A toy robot's right leg is split lengthwise, and this is the half away from the body. Measure from the ankle axis at the joint plane: y rear, z up, depth outward, mm. The leg stands from the ankle to z 80. A steel hexagon shaft, 4 across flats, drives it with up to 0.45 N m; a 24 mm bearing disc sits against its side at depth 6.7. The inner half has 4.4 mm posts ending at the joint plane, drilled for 2.2×8 screws, at y 4, z 26.8 and y 1, z 59. Standing, the leg stops against a wall at y 16.4, z 10.6 to 12. Folded 85 degrees forward, it rests on its front at y −13.1, near z 19. Two 0.7 mm wires come from the base behind the leg, at y 17, z −5.7, depth 4.2, and pass round the ankle and up inside. Nothing may pass depth 12. It should look like robot armour. 60,000 a year.

The wires settle the build: they are laid in the open leg, and the second half closes over them. So this is a hollow shell, moulded in ABS, with walls of 1.7 mm.

At the ankle a drum holds a hub with a hexagon hole, which takes the torque straight from the shaft. A slot runs 106 degrees round the drum's edge. The leg swings 85, so where the wires enter they can stay still while it turns past them. Inside they move with the leg, so they are laid round the hub as for the standing leg, and folding slackens them.

The screws come in from this side. Each sits in a well with 1.6 mm under its head, and a low ring at the joint takes the post of the other half, which lines the two up.

A small heel meets the wall when the robot stands. A raised plate on the front takes the folded rest, so neither load lands on the armour. Armour plates and a knee guard are raised with sloping sides, and the deepest ends at about 9.9 mm. Were they solid, and the plate that takes the rest too, the ABS would be about 2.9 mm thick at the shin plate, 3.5 at the thigh plate, 3.9 at the rest's plate and 5 at the knee guard, three times the plain wall, and would sink there and show. So the inside is hollowed out behind them, to leave about 2 mm. The hollows open toward the joint, the way the mould's core draws. The one behind the rest's plate ends at z 18, so the leg still lands on solid plastic near z 19. The three small rollers at the knee stay solid, 2.9 mm thick: they are only 3 mm wide, too small to hollow, and may sink a little.

CAD program (build123d, mm):

```python
"""Right leg outer.

The brief's datum, the ankle axis at the joint plane, lies here at x -16, y -33, z 48, and depth runs toward -x.
In truck form the leg is folded forward. The features of the inner half, with its hip, are not built here.
"""

import cmath
import functools
import math
from build123d import *

WALL = 1.6
DRAFT = 0.7
LEAD_IN = 0.3
COVE, ROOT = WALL / 2, 0.6  # inside radii: between walls, and at thin walls and the roots of ribs
RUN = 0.2
SNUG = 0.12  # play of the small pins that carry gears and links, and of the posts that line up a housing
PILOT = 1.75
CLEAR = 2.4
BOSS = 4.4
WELL = 4.8
ANKLE, TAIL, NAPE = (-33, 48), (72.5, 60), (-53.5, 51.5)
HIP = (-136, 27)
LIFT = 85  # the legs' swing
HIP_PIN = (3, 32)
DECK_Z = 60
SLOT_REAR = -16.6
SHAFT_AF = 4
CAM_R = 16.1
CAM_X = 13.5
LEG_X = 16
DRUM_R = 14.3
DRUM_W = 6.7
LEG_ROWS = [(55, 6.4, -43, -22), (60.2, 6.6, -44, -18), (62, 8.6, -44, -17.4), (75, 8.8, -43.6, -17.2), (80, 8.4, -43.8, -18.6),
            (88, 8.2, -44.2, -20), (93, 6.6, -43.6, -23.4),
            (99, 7.2, -42.6, -23.2), (110, 8.2, -43, -22.6), (119.5, 8.2, -42.6, -22.6), (120.5, 9.4, -44, -21.6), (128.2, 9.2, -44, -21.6)]
PLATE_Y = -46.1  # face of the ankle plates, on which the legs rest in truck form
LEG_SCREWS, LUG_X = ((-29, 74.8), (-32, 107)), 7
LEAD_WAY, LEAD_EXIT, PELVIS_WAY = 5.6, (7.5, -34), (-33, 123.4)  # holes that pass the lamp plug; radius and angle from the hip
LINK_SWING = 90
CRANK = 9
CRANK_PIN = 3


def linkage(lift):
    """Hip (y, z), and the turn of rear body and cab from truck form, when the legs have risen by so many degrees."""
    ankle, tail, nape, hip = (complex(*p) for p in (ANKLE, TAIL, NAPE, HIP))
    raised = ankle + (hip - ankle) * cmath.rect(1, -math.radians(lift))
    back, side, span = abs(nape - tail), abs(nape - hip), abs(raised - tail)
    joint = tail + (raised - tail) * cmath.rect(back / span, -math.acos((back**2 + span**2 - side**2) / (2 * back * span)))
    turns = (joint - tail) / (nape - tail), (joint - raised) / (nape - hip)
    return (raised.real, raised.imag), *(math.degrees(cmath.phase(turn)) for turn in turns)


HIP_UP, BODY_TURN, CAB_TURN = linkage(LIFT)
HIP_SWING = LIFT + CAB_TURN
THROW = 2 * CRANK * math.sin(math.radians(LINK_SWING / 2))  # of the arm slider
HORN = THROW / 2 / math.sin(math.radians(HIP_SWING / 2))  # from the hip to the peg that pushes it


def spot(axis, level, u, v):
    """The point (u, v) of a sketch that lies across an axis: (y, z) across x, (x, z) across y, (x, y) across z."""
    return Vector({"x": (level, u, v), "y": (u, level, v), "z": (u, v, level)}[axis])


def inset(points, by):
    """The outline moved inward: by one distance, or by one for each side. A point is (u, v) or (u, v, corner radius)."""
    corners = [complex(*p[:2]) for p in points]
    sides = list(zip(corners, corners[1:] + corners[:1]))
    hand = math.copysign(1, sum((a.conjugate() * b).imag for a, b in sides))
    ways = [(b - a) / abs(b - a) for a, b in sides]
    by = by if isinstance(by, list) else [by] * len(points)
    moved = []
    for k, point in enumerate(points):
        before, after = ways[k - 1], ways[k]
        a, b = corners[k] + 1j * hand * before * by[k - 1], corners[k] + 1j * hand * after * by[k]
        bend = (before.conjugate() * after).imag
        meet = a + before * ((b - a).conjugate() * after).imag / bend if abs(bend) > 1e-9 else b
        radius = [max(r - math.copysign(1, bend * hand) * min(by[k - 1], by[k], key=abs), 0.15) for r in point[2:] if r]
        moved.append((meet.real, meet.imag, *radius))
    return moved


def outline(axis, level, points):
    """A closed wire of lines and corner arcs."""
    corners, edges, ends = [spot(axis, level, *p[:2]) for p in points], [], []
    for k, point in enumerate(points):
        corner, radius = corners[k], point[2] if len(point) > 2 else 0
        back, on = (corners[k - 1] - corner).normalized(), (corners[(k + 1) % len(points)] - corner).normalized()
        half = math.radians(back.get_angle(on)) / 2
        reach = radius / math.tan(half)
        crown = corner + (back + on).normalized() * (radius / math.sin(half) - radius) if radius else None
        ends.append((corner + back * reach, crown, corner + on * reach))
    for (start, crown, end), following in zip(ends, ends[1:] + ends[:1]):
        if crown is not None:
            edges.append(Edge.make_three_point_arc(start, crown, end))
        if (following[0] - end).length > 1e-6:
            edges.append(Edge.make_line(end, following[0]))
    return Wire(edges)


def stack(axis, *sections, smooth=False):
    """A loft through sections (level, outline)."""
    return Solid.make_loft([outline(axis, level, points) for level, points in sections], ruled=not smooth)


def pad(axis, root, tip, points, draft=DRAFT):
    """An outline drawn at the level root and extruded to the level tip, with draft."""
    if not draft:
        return Solid.extrude(Face(outline(axis, root, points)), spot(axis, tip - root, 0, 0))
    return stack(axis, (root, points), (tip, inset(points, abs(tip - root) * math.tan(math.radians(draft)))))


def rect(u0, u1, v0, v1, radius=0):
    return [(u0, v0, radius), (u1, v0, radius), (u1, v1, radius), (u0, v1, radius)]


def both(half):
    """An outline from its half at u > 0."""
    return half + [(-p[0], *p[1:]) for p in reversed(half) if p[0]]


def brick(x0, x1, y0, y1, z0, z1):
    return Solid.make_box(abs(x1 - x0), abs(y1 - y0), abs(z1 - z0), Plane((min(x0, x1), min(y0, y1), min(z0, z1))))


def peg(axis, root, tip, u, v, d, draft=0.0, end=None):
    """A round boss or hole, d across at the level root; it narrows by its draft, or to the diameter end."""
    plane, length = Plane(spot(axis, root, u, v), z_dir=spot(axis, tip - root, 0, 0)), abs(tip - root)
    end = end or d - 2 * length * math.tan(math.radians(draft))
    return Solid.make_cone(d / 2, end / 2, length, plane) if end != d else Solid.make_cylinder(d / 2, length, plane)


def turned(points, axis="z", at=(0, 0)):
    """A solid of revolution from an outline of (radius, level)."""
    solid = Solid.revolve(Face(outline("y", 0, points)), 360, Axis.Z)
    return solid.moved(Location(spot(axis, 0, *at)) * {"x": Rot(0, 90, 0), "y": Rot(-90, 0, 0), "z": Rot()}[axis])


def polar(radius, angle, centre=(0, 0)):
    return centre[0] + radius * math.cos(math.radians(angle)), centre[1] + radius * math.sin(math.radians(angle))


def join(*shapes):
    add(list(shapes))


def cut(*shapes):
    add(list(shapes), mode=Mode.SUBTRACT)


def keep(shape):
    add(shape, mode=Mode.INTERSECT)


def stand(axis, root, tip, points, draft=DRAFT):
    """A rib or pocket whose outline is given at its tip, and which widens toward its root."""
    return pad(axis, tip, root, points, -draft)


def relief(axis, foot, root, tip, points, draft):
    """A plate of armour, bevelled from root to tip, and filled out down to the level foot."""
    return stack(axis, (foot, inset(points, -0.06)), (root, points), (tip, inset(points, abs(tip - root) * math.tan(math.radians(draft)))))


def common(a, b):
    return Compound(list(a.intersect(b).solids()))


def band(path, width):
    """The outline of a strip along a path of (u, v)."""
    return [p[:2] for side in (path, path[::-1]) for p in inset_open(side, width / 2)]


def inset_open(path, by):
    spots = [complex(*p) for p in path]
    ways = [(b - a) / abs(b - a) for a, b in zip(spots, spots[1:])]
    moved = [p + 1j * by * (a + b) / (1 + (a.conjugate() * b).real) for p, a, b in zip(spots, ways[:1] + ways, ways + ways[-1:])]
    return [(p.real, p.imag) for p in moved]


def hexagon(across_flats, centre=(0, 0)):
    return [polar(across_flats / math.sqrt(3), 60 * k, centre) for k in range(6)]


def post(axis, root, tip, u, v, d=BOSS):
    """A screw boss, d across at its tip."""
    return peg(axis, tip, root, u, v, d, -0.5 if abs(tip - root) > 11 else -1)


def well(axis, mouth, seat, u, v, clear=CLEAR):
    """A sunk screw seat, which ends at the level seat: its wall, and the room for screw and driver."""
    head = seat - math.copysign(WALL, seat - mouth)
    return peg(axis, seat, mouth, u, v, WELL + 2.4, -DRAFT), [peg(axis, head, mouth, u, v, WELL, -DRAFT),
                                                              peg(axis, head, seat, u, v, clear)]


def lead_in(axis, mouth, way, u, v, d):
    """The chamfer of a bore that runs on from the level mouth, the given way."""
    return peg(axis, mouth, mouth + way * LEAD_IN, u, v, d + 2 * LEAD_IN, end=d)


def locator_wall(root, tip, d):
    r, way = (d + SNUG) / 2, math.copysign(1, tip - root)
    return [(r, root - way / 10), (r + 1.2, root - way / 10), (r + 1.15, tip), (r + LEAD_IN, tip), (r, tip - way * LEAD_IN)]


def locator(axis, root, tip, u, v, d):
    """A low ring that takes the end of a post, d across, and so lines up the halves of a housing."""
    return turned(locator_wall(root, tip, d), axis, (u, v))


def rounded(pocket, mouth, radius=COVE):
    """A pocket with all its corners rounded but those of its mouth, which looks the given way."""
    pocket = pocket.solid()
    rim, faces = pocket.faces().sort_by(Axis((0, 0, 0), mouth))[-1].edges(), pocket.faces()
    normals = lambda edge: [face.normal_at(edge @ 0.5) for face in faces if edge in face.edges()]
    return pocket.fillet(radius, [edge for edge in pocket.edges() if edge not in rim and Vector.get_angle(*normals(edge)) > 30])


def cove_outline(corner, toward, radius=COVE):
    """The radius in an inside corner (u, v), which opens toward the signs (u, v)."""
    (u, v), (du, dv), reach = corner, toward, radius + 0.02
    steps = [(-0.3, -0.3), (reach, -0.3), (reach, -0.02), (-0.02, -0.02, radius), (-0.02, reach), (-0.3, reach)]
    return [(u + du * a, v + dv * b, *r) for a, b, *r in steps]


@functools.cache
def leg_body(wall):
    """Ankle drum, shin and thigh about the plane x = 0; with a wall, the room inside."""
    section = lambda half, front, back: inset(both([(0, front), (half - 3.2, front + 0.4), (half, front + 3.6), (half, back - 2.6),
                                                    (half - 2.4, back - 0.3), (0, back)]), wall)
    rows = [(z - wall * (z == LEG_ROWS[-1][0]), section(*size)) for z, *size in LEG_ROWS]
    r, w = DRUM_R - wall, DRUM_W - wall
    top = rows[-1][0] - 0.2
    return stack("z", *rows).cut(pad("y", -50, -15, both([(0, top), (15, top - 0.3), (15, top + 2)]),
                                     0)).fuse(turned([(0, -w), (r - 0.7, -w), (r - 0.1, 1 - w), (r, 0), (r - 0.1, w - 1), (r - 0.7, w),
                                                      (0, w)], "x", ANKLE))


def leg_recesses():
    """Sunk into the front: the ribbed vent on the shin, the slot on the thigh, and the pockets between the drum's ribs."""
    return [*(brick(-1.9, 1.9, -50, -43.1, z, z + 1) for z in [68.4 + 1.5 * k for k in range(5)]), brick(-0.5, 0.5, -50, -42.2, 112, 119),
            *(common(brick(-3.2, 3.2, -50, -40, z, z + 2.2),
                     turned([(DRUM_R - 0.7, -5), (20, -5), (20, 5), (DRUM_R - 0.7, 5)], "x", ANKLE)) for z in (43.2, 47, 50.8))]


def hip_lug():
    """Side outline of pelvis and lug, with the horn that carries the driver's peg."""
    hip, horn = HIP_UP, polar(HORN, 90 - HIP_SWING / 2 + CAB_TURN, HIP_UP)
    return [(-42, 114.5, 2), (-25, 114.5, 2), (-24, 129.5, 2), polar(7.4, 10, hip), polar(5, 0, horn) + (2,), polar(5, 92, horn) + (2,),
            polar(7.6, 140, hip) + (3,), polar(8, 215, hip) + (4,), (-43.4, 129.6, 2)], horn


def leg_half(outer, wells, cam, lead=False):
    """A half of the left leg. wells: it takes the screws' heads; cam: the angle of its end-switch cam; lead: the lamp lead passes."""
    way, wall = 1 if outer else -1, 1.7
    side = lambda root, tip, points, draft=12: relief("x", way, way * root, way * tip, points, draft)
    with BuildPart() as half:
        join(leg_body(0))
        # Knee guard
        join(stack("z", *((z, both([(0, y), (w * 0.45, y + 0.3), (w, -42), (0, -42)]))
                          for z, w, y in ((77, 2.8, -44.4), (84, 5.4, -47.4), (88.6, 3.6, -46.6), (97.6, 3.4, -45.6), (101, 3, -43.4)))))
        # Wings of the knee guard
        join(stack("z", *((z, both([(0, y), (2, y + 0.2), (w, back - 3), (w, back), (0, back)]))
                          for z, w, y, back in ((80, 6.4, -43.6, -38), (90.6, 9.1, -45.4, -33), (94, 8, -45.2, -36),
                                                (100.6, 4.4, -43.8, -38)))))
        # Ankle plate and ribs of the knee guard
        join(pad("y", -43, PLATE_Y, both([(3.6, 61.4), (4.6, 65), (3.4, 68.2)]), 14),
             *(pad("y", -43.4, y, rect(-1.7, 1.7, z, z + 1.4), 5) for z, y in ((90, -46.8), (93.2, -46.3), (96.4, -45.8))))
        # Ribs of the drum
        join(*(pad("x", 0, way * 3.2, [polar(r, a + da, ANKLE) for r, da in ((13.5, -6), (15, -3), (15, 3), (13.5, 6))], 1)
               for a in (145, 211, 227)))
        # This heel meets the wall behind the leg when the robot stands
        join(pad("x", 0, way * 3.4, [(-22, DECK_Z - 5), (SLOT_REAR, DECK_Z - 1.4), (SLOT_REAR, DECK_Z), (-18.6, DECK_Z + 1)], 1))
        # Shin armour
        shin = [(-41, 78), (-42.2, 69.4), (-35.6, 62), (-18, 62), (-17.8, 75.6), (-22, 79.4)]
        join(side(7.4, 9.9, shin, 16),
             side(7, 8.9, band([(-33, 81.5), (-27, 89)], 1.6)))
        cut(*(pad("x", way * 10, way * 9.4, gash, 0)
              for gash in ([(-38.5, 72), (-28, 66.6), (-37.5, 69)], [(-30, 70.6), (-22, 70.6), (-22.5, 72.8)])))
        join(*(side(5.6, 8, rect(y, y + 3, 93.6, 96.4)) for y in (-36, -32.4, -28.8)))  # knee rollers
        if outer:
            # Thigh plate
            join(side(6.4, 9.5, [(-40.6, 99.5), (-40.6, 108), (-37.6, 113.6), (-29.6, 113.6), (-29, 102.6)], 22))
        else:
            join(*(side(6.4, 10.2, [(-40, z + 3), (-34, z), (-24.6, z + 1.4), (-24.6, z + 5.6), (-34, z + 4.2), (-40, z + 7.2)], 8)
                   for z in (97.4, 101.8, 106.2, 110.6)),
                 side(6.2, 9.2, [(-39.8, 101), (-34, 98), (-24.8, 99.4), (-24.8, 115), (-39.8, 116)], 8))  # chevrons
        keep(brick(0, way * 20, -80, 0, 0, 170))
        cut(*leg_recesses())
        if not outer:
            (profile, horn), tip = hip_lug(), CAM_R / math.cos(math.radians(4))
            # Hip lug with its bearing and peg
            join(pad("x", LUG_X - LEG_X, 0.1 - LEG_X, profile), peg("x", LUG_X - LEG_X - 1, 11.3 - LEG_X, *HIP_UP, 6, 1),
                 peg("x", LUG_X - LEG_X - 1, 9.7 - LEG_X, *horn, CRANK_PIN))
            # Pelvis
            join(stack("x", *((x, inset([*profile[:2], (-24.1, top), (-43.4, top)], by))
                              for x, top, by in ((LUG_X - LEG_X - 0.5, 128.35, -0.04), (0, 127.75, -0.16)))))
            hollow = [(y, z, max([1, *radius])) for y, z, *radius in inset(profile, WALL)]
            cut(rounded(pad("x", 0.1 - LEG_X, LUG_X - WALL - LEG_X, hollow), (-1, 0, 0), ROOT))
            # Hip boss, and the cam for an end switch
            join(post("x", LUG_X - LEG_X - 1, 0.1 - LEG_X, *HIP_UP, 5.6),
                 pad("x", 0, CAM_X - LEG_X - 2, [polar(r, cam + da, ANKLE) for r, da in ((13.5, -22), (tip, -4), (tip, 4), (13.5, 22))]))
            cut(peg("x", 11.4 - LEG_X, -LEG_X, *HIP_UP, HIP_PIN[0] + SNUG, -DRAFT),
                lead_in("x", 11.3 - LEG_X, -1, *HIP_UP, HIP_PIN[0] + SNUG),
                lead_in("x", 0.1 - LEG_X, 1, *HIP_UP, HIP_PIN[0] + RUN))
        inside = leg_body(wall).solid()
        ceiling = inside.faces().filter_by_position(Axis.Z, LEG_ROWS[-1][0] - wall - 1, LEG_ROWS[-1][0])
        cut(inside.fillet(COVE, [edge for edge in ceiling.edges() if abs(edge.center().X) > 1]))
        if outer and wells:
            # Hollows leave about 2 mm behind the shin plate, the thigh plate round its screw well, and the ankle plate
            cut(pad("x", 4, 7.9, inset(shin, 2)),
                pad("x", 4, 7.5, [(-38.4, 102.4), (-38.4, 107.4), (-36.1, 111.6), (-32, 111.6),
                                  *(polar(3.9, a, LEG_SCREWS[1]) for a in range(90, 241, 30))]),
                pad("x", -1, 2.2, rect(-44.1, -41, 63.4, 66)))
            # The same behind the knee guard and its wings
            cut(stack("z", *((z, both([(w, y), (w + 2.5, -40)]))
                             for z, w, y in ((77, 0.3, -41.7), (84, 1.1, -45.4), (88.6, 0.3, -44.6), (97.6, 0.3, -43.6),
                                             (101, 0.3, -40.7)))),
                stack("z", *((z, both([(0, y - 0.1), (w, y), (w, y + 1.5), (0, y + 1.6)]))
                             for z, w, y in ((88.4, 6.1, -36.9), (90.6, 7.1, -36.1), (94, 6, -38.9), (96, 4.9, -38.7)))))
        seats = [well("x", way * 11, 0, *at) for at in LEG_SCREWS]
        # Hub for the shaft, and screw bosses
        join(post("x", way * (DRUM_W - 1), 0, *ANKLE, 8), turned(cove_outline((4.1, way * (DRUM_W - wall)), (1, -way)), "x", ANKLE),
             *(common(seat, leg_body(0.5)) if wells else post("x", way * 7.4, 0, *at) for (seat, _), at in zip(seats, LEG_SCREWS)))
        cut(stand("x", way * 9, 0, hexagon(SHAFT_AF + SNUG / 2, ANKLE), 0.5),
            *(room for (_, rooms), at in zip(seats, LEG_SCREWS) for room in (rooms if wells else [peg("x", 0, way * 7, *at, PILOT)])))
        if wells:
            join(*(locator("x", 0, -way * 1.5, *at, BOSS) for at in LEG_SCREWS))
        else:
            join(*(turned(cove_outline((BOSS / 2 + 0.1, way * root), (1, -way)), "x", at) for at, root in zip(LEG_SCREWS, (7.1, 6.4))))
        if lead and outer:
            # Slot in which the lamp lead swings
            cut(pad("x", 9, 2.8,
                    [polar(r, a, ANKLE) for r, angles in ((11.4, (-12, -38, -65, -92, -118)), (18, (-118, -65, -12))) for a in angles], 1))
        if lead and not outer:
            # The lamp lead passes through the pelvis, and leaves the lug beside the hip
            cut(peg("x", -12, -5, *PELVIS_WAY, LEAD_WAY, 1), peg("x", -12, LUG_X + 1 - LEG_X, *polar(*LEAD_EXIT, HIP_UP), LEAD_WAY))
    with BuildPart() as placed:
        add(half.part.moved(Pos(LEG_X, 0, 0)))
    return placed.part


part = leg_half(True, True, -LIFT, lead=True)

with BuildPart() as other:
    add(part)
    mirror(about=Plane.YZ, mode=Mode.REPLACE)

result = other.part
```
